Please design the pin for the door hinges of our bench drying cabinet. The hinge axis is vertical. Measured down from the top of the hinge, the pin passes the frame leaf's upper knuckle (0 to 9.5 mm), a 0.5 mm gap, the door's knuckle (10 to 28 mm), a 0.5 mm nylon washer and the frame leaf's lower knuckle (28.5 to 38 mm). All bores are 3.2 mm, and the rolled knuckles are 6.2 mm outside.

The door must turn freely. The pin must neither turn in the frame leaf nor work its way out. It goes in from above as the last step of hanging the door. The washer carries the door's weight. Across the axis one pin sees up to about 110 N, when only one latch is shut and someone pulls the handle. The cabinet is wiped with water and neutral detergent. We need 4,000 a year.

The pin has to be tight in one leaf and free in the other, though all the bores are 3.2 mm. The shank is therefore 3 mm, which leaves the door's knuckle 0.2 mm of play, and a knurl under the head measures 3.3 mm and bites into the upper frame knuckle. The knurl is 6 mm long. It ends inside that 9.5 mm knuckle, so it never touches the door's.

It is cold headed from 304 wire, which suits 4,000 a year and stands wet wiping. The domed head is 5.6 mm across. It cannot pass the bore, and it stays within the 6.2 mm knuckle.

The shank is 39 mm long and stands 1 mm out below. Its 0.4 mm chamfer finds the bores and washer on the way down, then lies clear of the last knuckle, which bears on full diameter. The knuckles are only 0.5 mm apart, and shear is slight: 110 / (2 x 7.1 mm²) = 8 MPa. Bending governs, as the pin is loose in the door's knuckle. With the load spread evenly along the knuckles, each half of it has an arm of 4.75 + 0.5 + 4.5 = 9.75 mm: 55 N x 9.75 mm / 2.65 mm³ = 202 MPa. Even soft 304 yields only at about 205 MPa, and a pin that bends bears nearer the knuckles' edges, which shortens the arm. So it holds, but with little to spare in soft wire.

The model, in OpenSCAD:

```openscad
// Hinge pin.

$fn = 96;

hinge_l = 38;
pin_d = 3;
pin_l = hinge_l + 1;
pin_head = [5.6, 2];    // diameter, height
pin_dome = 1.6;
pin_knurl = [3.3, 6];   // diameter over the crests, length; drawn without its teeth
pin_chamfer = 0.4;

module pin() {
    rotate_extrude()
        polygon(concat(
            [
                [0, -pin_l],
                [pin_d / 2 - pin_chamfer, -pin_l],
                [pin_d / 2, -pin_l + pin_chamfer],
                [pin_d / 2, -pin_knurl[1]],
                [pin_knurl[0] / 2, -pin_knurl[1]],
                [pin_knurl[0] / 2, 0],
                [pin_head[0] / 2, 0]
            ],
            // domed edge of the head
            [for (a = [0 : 3.75 : 90]) [
                pin_head[0] / 2 - pin_dome + pin_dome * cos(a),
                pin_head[1] - pin_dome + pin_dome * sin(a)
            ]],
            [[0, pin_head[1]]]
        ));
}

pin();
```
